Two of these contacts bring 32 A of AC into a vehicle's charging socket. Measure from z = 0, the front of the retainer behind the contact, forward positive.

- Connector end: 3.6 mm round, tip at z = 39.4 mm. It must enter a socket that is slightly off line.
- Rubber sheet from z = 0 to 2.4 mm, with a 6.4 mm hole.
- Housing bore of 5.6 mm from z = 2.4 to 12.4 mm, made watertight by a 4 x 1 mm O-ring. Beyond it the bore is 10.75 mm.
- Retainer: a pocket 9.3 mm wide and 2 mm deep, then a hole of 5.9 mm to z = -18 mm, widening to 6.2 mm at the pocket.
- Lead: 6 mm² stranded copper, for a 3.5 mm crimp bore.
- One contact may take the whole 100 N push of the connector.
- Damp air, -30 to +50 °C.
- Needed: 40,000 a year.

Brass is conductive enough here: 32 / 10.2 mm² = 3.1 A/mm², and the 27 mm of exposed pin loses about 0.2 W. C260 contains no lead, so it forms cold and its barrel can be crimped. The pin is headed from wire, grooved, ground at the nose and silvered over nickel.

The 9 x 2 mm collar sits in the retainer's pocket. Its bearing ring is about 34 mm², so 100 N gives 3 MPa. In front of it a 7 mm shoulder stretches the sheet's 6.4 mm hole and seals there.

The seat is 5.4 mm in the 5.6 mm bore. Its 4 mm groove leaves 0.8 mm for the 1 mm cord, a 20% squeeze. The barrel is 5.4 mm outside, with a bore 9 mm deep. The nose tapers to 2.4 mm over the last 1.2 mm to find the socket.

CAD program (CadQuery, mm):

```python
"""AC pin."""

from math import radians, tan
import cadquery as cq

PLAY = 0.2
FLANGE_T = 4
POWER_D = 3.6
POWER_TIP = 27
DC_FLOOR = -6
DECK = DC_FLOOR - FLANGE_T  # the housing's face under the gasket
GASKET_GAP = 2.4
AC_TAIL = dict(floor=-DECK, ring=4, cord=1, shoulder=7, collar=9, collar_t=2, barrel=5.4, length=13, bore=3.5, depth=9)
SQUEEZE, LEAD_IN, BREAK, DRILL_POINT = 0.2, 0.4, 0.2, 140


def turned(*points):
    """A solid of revolution about z from (radius, z) points."""
    return cq.Workplane("XZ").polyline(points).close().revolve(360, (0, 0, 0), (0, 1, 0))


def seat_bore(tail):
    return tail["ring"] + 2 * tail["cord"] * (1 - SQUEEZE)


def seat_diameter(tail):
    return seat_bore(tail) - PLAY


def ring_groove(tail):
    return [GASKET_GAP + FLANGE_T / 2 + side * 0.7 * tail["cord"] for side in (-1, 1)]


def funnel(tail):
    """The chamfer that leads the strands into a barrel."""
    return round((tail["barrel"] - tail["bore"]) / 6, 1)


def barrel_profile(tail):
    """Round, as it is before it is crimped on its lead"""
    barrel, bore, collar, end = tail["barrel"] / 2, tail["bore"] / 2, tail["collar"] / 2, -tail["length"]
    floor = end + tail["depth"]
    return [(0, floor + bore / tan(radians(DRILL_POINT / 2))), (bore, floor), (bore, end + funnel(tail)), (bore + funnel(tail), end),
            (barrel - BREAK, end), (barrel, end + BREAK), (barrel, -tail["collar_t"]), (collar, -tail["collar_t"])]


def seat_profile(tail):
    """The gasket presses the collar back on its ledge, so that nothing floats; the shoulder meets the housing when a connector is pulled."""
    shoulder, seat, stop, root = tail["shoulder"] / 2, seat_diameter(tail) / 2, GASKET_GAP - PLAY / 2, GASKET_GAP + tail["floor"]
    return [(tail["collar"] / 2, 0), (shoulder, 0), (shoulder, stop - BREAK), (shoulder - BREAK, stop), (seat, stop), (seat, root - LEAD_IN), (seat - LEAD_IN / 2, root)]


def pin_nose(d, tip):
    root = GASKET_GAP - DECK
    return [(d / 2, root), (d / 2, root + tip - d / 3), (d / 3, root + tip), (0, root + tip)]


tail = AC_TAIL
nose = pin_nose(POWER_D, POWER_TIP)

seat, groove, (low, high) = seat_diameter(tail) / 2, tail["ring"] / 2, ring_groove(tail)
pin = turned(*barrel_profile(tail), *seat_profile(tail), *nose)
pin = pin.cut(turned((groove, low), (seat, low), (seat, high), (groove, high)))

result = pin
```
